- Drives the big gear of a robot's waist from a servo motor that hangs shaft-down.
- Datum: the motor's mounting face, depth counted downward.
- Motor shaft: 35 mm across, 79 mm long, with a 10 mm key. 48 N m at peak, 3,000 rpm at most, both ways.
- Mating gear: module 3, 70 teeth, hardened, at depths of 56 to 78 mm. Its axis is 136.5 mm from the shaft's.
- Housing: a bore of 76 mm that ends at a depth of 80 mm. Motor and gear go in from above as one unit.
- Grease-lubricated, closed chamber.
- It must not creep along the shaft.
- 100 needed a year.

The centre distance fixes the teeth: 2 x 136.5 / 3 - 70 = 21. The tip circle is then 69 mm, which passes the 76 mm bore with 3.5 mm all round.

The teeth are 25 mm wide and reach past the mating gear on both sides, so a small error in depth costs no contact. Peak tooth force is 48 / 0.0315 = 1,520 N, and tooth bending about 1,520 / (22 x 3 x 0.33) = 70 MPa. Wear at 3,000 rpm asks for hard flanks, hence 16MnCr5, case-hardened.

A 52 mm hub runs back up the shaft to a depth of 11 mm. It is smaller than the 55.5 mm root circle, so the hob runs out freely over it. An M8 set screw in the hub, opposite the keyway, holds the pinion in place. It is tightened on the bench, before the motor goes in.

The blank is turned, hobbed, broached and hardened; then the bore is ground to the shaft, and the flanks, on which the hob leaves stock, to size.

The model, in FreeCAD:

```python
"""Waist pinion. z runs up its axis; the motor's mounting face lies at z = 346, so a depth in the brief is 346 - z."""

import math
import FreeCAD as App
import Part
from FreeCAD import Vector

LEAD = 0.5  # lead-in chamfer of every seat
BACKLASH = 0.04  # off each tooth, as a share of the module; the flanks are ground to it after hardening
KEYS = {10: (8, 5, 3.3)}  # DIN 6885 by width: height, depth in shaft, in hub
ORIGIN = Vector(0, 0, 0)
X, Z = Vector(1, 0, 0), Vector(0, 0, 1)

J1_SHAFT, J1_KEY = 35, 10
MODULE, TEETH, START, END = 3, 21, 267, 292
WAIST_HUB, WAIST_SET_SCREW = (52, 335), (8, 8, 320)  # across, end; thread, length, height


def polar(r, degrees):
    return Vector(r * math.cos(math.radians(degrees)), r * math.sin(math.radians(degrees)), 0)


def turned(profile):
    """A round body about z, from (radius, h) points."""
    points = [Vector(r, 0, h) for r, h in profile]
    return Part.Face(Part.makePolygon(points + points[:1])).revolve(ORIGIN, Z, 360)


def half_tooth(module, teeth, r):
    """Half the angle of an involute tooth at radius r."""
    involute, pitch_r = lambda a: math.tan(a) - a, module * teeth / 2
    angle = math.radians(20)
    return (math.pi / 2 - BACKLASH) * module / (2 * pitch_r) + involute(angle) - involute(math.acos(min(1.0, pitch_r * math.cos(angle) / r)))


def spline(points):
    curve = Part.BSplineCurve()
    curve.interpolate(points)
    return curve.toShape()


def tooth_gaps(m, teeth, start, end):
    """The gaps between involute teeth, the first tooth on +x."""
    pitch_r = m * teeth / 2
    root, middle = pitch_r - 1.25 * m, 180 / teeth
    flank = [(r, math.degrees(half_tooth(m, teeth, r))) for r in (pitch_r + m * k for k in (-0.9, -0.45, 0, 0.5, 1.1))]
    foot = flank[0][1] + math.degrees(0.2 * m / root)
    left, right = ([polar(r, middle + side * (middle - half)) for r, half in [(root, foot), *flank]] for side in (1, -1))
    beyond = polar(pitch_r + 2 * m, middle)
    bottom = Part.makePolygon([left[1], left[0], right[0], right[1]])
    mouth = Part.makePolygon([right[-1], beyond, left[-1]])
    wire = Part.Wire([*bottom.Edges, spline(right[1:]), *mouth.Edges, spline(left[1:])])
    gap = Part.Face(wire).extrude(Z * (end - start + 0.02))
    gap.translate(Z * (start - 0.01))
    return [gap.rotated(ORIGIN, Z, 2 * middle * k) for k in range(teeth)]


def keyway(d, width, a, b):
    """Broached along z, toward +x."""
    return Part.makeBox(d / 2 + KEYS[width][2], width, b - a, Vector(0, -width / 2, a))


def set_screw_hole(hub, shaft, z, size):
    """It lies opposite the key."""
    return Part.makeCylinder(size / 2, (hub - shaft) / 2 + 2, Vector(-hub / 2 - 1, 0, z), X)


tip, hub, bore = MODULE * (TEETH + 2) / 2, WAIST_HUB[0] / 2, J1_SHAFT / 2
top = WAIST_HUB[1]

blank = turned([
    (tip - LEAD, START), (tip, START + LEAD), (tip, END - LEAD), (tip - LEAD, END),
    (hub, END), (hub, top - LEAD), (hub - LEAD, top),
    (bore + LEAD, top), (bore, top - LEAD), (bore, START + LEAD), (bore + LEAD, START),
])

wheel = blank.cut(tooth_gaps(MODULE, TEETH, START, END))
wheel = wheel.cut(keyway(J1_SHAFT, J1_KEY, START, top))
wheel = wheel.cut(set_screw_hole(WAIST_HUB[0], J1_SHAFT, WAIST_SET_SCREW[2], WAIST_SET_SCREW[0]))

result = wheel
Part.show(result)
```
